It joins a servo motor to a ball screw and takes the screw's thrust, under the deck of a moving bridge.

- Datum: the motor's face, y = 0, on the screw's axis; the deck is 32 mm above the axis.
- Motor: 60 mm flange, 50 mm pilot 3 mm high, four M5 on a 70 mm circle.
- Coupling: 32 mm across, from y = 18 to 48. Its clamp screws must be reached from below, 10.5 mm beside the axis.
- Bearing pair: 28 mm outside, 16 mm wide, ending at y = 71, where a cover is held by four M4 at ±25 mm.
- Lock nut on the screw: 18 mm across flats, from y = 49 to 55; the housing slides on over it.
- Deck threads: M5 at x = ±24.5, y = 22 and 50; screws 60 mm long, 8 mm into the deck.
- Carriage: at its end stop it straddles the housing from y = 47 on, in a notch 64 mm wide; its hanger passes 36 mm under the axis, from y = 30 on.
- Thrust 700 N, peak 2,100 N, both ways.
- 24 a year.

Motor and screw must share an axis, so both seats belong in one solid piece. At 24 a year it is milled from a 6061 block, 62 x 71 x 64 mm.

From the motor's end come a 50 mm pilot seat 4 mm deep and a 38 mm room, 3 mm clear round the coupling. From the other end comes a 28 mm seat, 16 mm deep. Between them a 5 mm lip with a 24 mm hole stops the bearings. The peak thrust on its 163 mm² shoulder is 13 MPa; the cover takes the other direction.

Four 5.5 mm holes run right through to the deck, with heads sunk 12 mm so that 60 mm screws reach 8 mm into it. A 20 x 34 mm window in the underside lets a key reach the coupling's clamp screws. Both seats have a 0.5 mm lead-in.

The model, in CadQuery:

```python
"""Motor housing. Holds the motor at y = 0 and the screw's thrust pair at the other end."""

import math
import cadquery as cq

PITCH = {4: 0.7, 5: 0.8, 6: 1.0, 8: 1.25, 10: 1.5, 12: 1.75, 16: 2.0, 20: 2.5}
CLEAR = {4: 4.5, 5: 5.5, 6: 6.6, 8: 9, 10: 11, 12: 13.5, 16: 17.5, 20: 22}
LEAD_IN = 0.5
BEARING_6001 = (12, 17.1, 28, 8)
Y_DROP = 32
Y_PILOT = 50
Y_PCD = 70
HOUSING_W, HOUSING_L, HOUSING_ROOM, HOUSING_STEP, HOUSING_LIP, PILOT_DEPTH = 62, 71, 38, 50, 24, 4
HOUSING_HOLES, HOUSING_SINK, KEY_WINDOW, WINDOW_FLOOR = [(x, y) for x in (-24.5, 24.5) for y in (22, 50)], 12, (20, 34, 33), 5
COVER_SCREWS = 50
CLAMP_OFF = 10.5


def span(width, middle=0.0):
    return middle - width / 2, middle + width / 2


def corners(a, b):
    return [(u, v) for u in span(a) for v in span(b)]


def circle_of(count, diameter, first=0.0):
    return [(diameter / 2 * math.cos(math.radians(first + 360 * k / count)), diameter / 2 * math.sin(math.radians(first + 360 * k / count))) for k in range(count)]


def tap(body, face, m, points, depth):
    """Blind threads, with three pitches of core hole under them."""
    body = body.copyWorkplane(face).pushPoints(points).hole(m, depth)
    return body.copyWorkplane(face).pushPoints(points).hole(round(m - PITCH[m], 1), depth + 3 * PITCH[m])


Y_MOTOR_HOLES = circle_of(4, Y_PCD, 45)
THRUST_Y = HOUSING_L - 2 * BEARING_6001[3]

bore = (
    cq.Workplane("XY")
    .polyline([
        (0, 0),
        (Y_PILOT / 2 + LEAD_IN, 0),
        (Y_PILOT / 2, LEAD_IN),
        (Y_PILOT / 2, PILOT_DEPTH),
        (HOUSING_ROOM / 2, PILOT_DEPTH),
        (HOUSING_ROOM / 2, HOUSING_STEP),
        (HOUSING_LIP / 2, HOUSING_STEP),
        (HOUSING_LIP / 2, THRUST_Y),
        (BEARING_6001[2] / 2, THRUST_Y),
        (BEARING_6001[2] / 2, HOUSING_L - LEAD_IN),
        (BEARING_6001[2] / 2 + LEAD_IN, HOUSING_L),
        (0, HOUSING_L),
    ])
    .close()
    .revolve(360, (0, 0), (0, 1))
)

part = cq.Workplane("XY").box(HOUSING_W, HOUSING_L, 2 * Y_DROP, centered=(True, False, True)).cut(bore)
part = tap(part, cq.Workplane("XZ"), 5, Y_MOTOR_HOLES, 11)
part = tap(part, cq.Workplane("ZX", origin=(0, HOUSING_L, 0)), 4, corners(COVER_SCREWS, COVER_SCREWS), 10)

feet = cq.Workplane("XY", origin=(0, 0, -Y_DROP)).pushPoints(HOUSING_HOLES)
part = part.cut(feet.circle(CLEAR[5] / 2).extrude(2 * Y_DROP))
part = part.cut(feet.circle(10 / 2).extrude(HOUSING_SINK))

# the way for the coupling's key
window = (
    cq.Workplane("XY", origin=(CLAMP_OFF - 3, KEY_WINDOW[2], -Y_DROP))
    .rect(*KEY_WINDOW[:2])
    .extrude(Y_DROP - WINDOW_FLOOR)
    .edges("|Z")
    .fillet(5)
)

result = part.cut(window)
```
